Heat from the power transistors of a small motor driver has to cross a gap to an aluminium plate. The board carries up to 67 V on that side, so the bridge must insulate too.

Seen along the drive's axis, with Y toward the motor's leads: the plate offers a flat ledge between radii of 15.5 and 29.4 mm, for x within ±20.5 and y above 9. The board lies 2.4 mm above it, screwed down. Three gate drivers at x = -12.8, 0 and 12.8 need strips 5 mm wide left free, out to y = 17.5. The motor's three leads rise through a slot in the ledge that spans x ±10 from y = 22 outward. The piece must stay put while the board is fitted. Ten go into each robot, 1,000 a year.

A soft sheet suits this gap: it takes up the tolerances of plate and board, and heat-conducting silicone also insulates. With adhesive on one face it stays on the ledge during assembly.

It is 3 mm thick, and the board squeezes it by 0.6 to 2.4. Such sheet varies by about 10%, or 0.3 mm, and the ledge's depth by 0.1, so even a thin pad is squeezed by 0.2. Sheet of 2.5 mm would be squeezed by only 0.1; a thin piece of it, 0.25 less, could miss the board by 0.25 over a deep ledge and pass hardly any heat.

The squeezed sheet spreads sideways, by about 0.5 mm all round and a thick one by 0.8. So the inner edge stays 1.5 mm clear of the ledge's, and the notches 1.2 clear of the gate drivers' strips at each side. The other edges lie about half a millimetre inside the ledge's: the outline is a sector between radii of 17 and 29, cut off at x ±20 and y = 9.5.

Three notches, 7.4 wide and open toward the axis, end at y = 19 and clear the gate drivers. One notch 20 wide, from y = 22 outward, clears the leads. Between them a bridge 3 mm wide keeps the pad in one piece, so it is placed in one go. Corners are rounded 0.6. The shape is flat and has no steps, so it is cut straight from sheet.

The model, in CadQuery:

```python
"""Small gap pad. Lies under the small driver's MOSFETs and passes their heat to a ledge of the bearing plate; notched for the gate drivers and the windings' leads"""

import cadquery as cq

d = 74
cap_bore = (69, 62)  # spigot outside, inside
tube = 8
lead_y = 27          # where the windings' leads rise to the board
relief = (20.5, 0)   # where the bearing plate's rim stands back from the phases' copper: half width, from
gap_pad = 3          # its thickness before the board squeezes it
board = cap_bore[1] - 1
well = tube + 23     # diameter of the bearing plate's well, in which the encoders' rings turn
SMALL_BRIDGE_PITCH, PAD_NOTCH = 12.8, (7.4, 19)  # the small driver's half bridges; width and end of the gap pad's notch at each, with room for it to spread


def block(u0, u1, v0, v1):
    """A block of the pad's thickness between limits."""
    return cq.Workplane("XY").center((u0 + u1) / 2, (v0 + v1) / 2).rect(u1 - u0, v1 - v0).extrude(gap_pad)


half, (width, end) = relief[0] - 0.5, PAD_NOTCH
notches = cq.Workplane("XY").rarray(SMALL_BRIDGE_PITCH, 1, 3, 1).rect(width, 2 * end).extrude(gap_pad)

pad = (
    cq.Workplane("XY")
    .circle((board - 3) / 2)
    .circle((well + 3) / 2)
    .extrude(gap_pad)
    .intersect(block(-half, half, 9.5, d))
    .cut(block(-10, 10, lead_y - 5, d))
    .cut(notches)
    .edges("|Z")
    .fillet(0.6)
)

result = pad
```
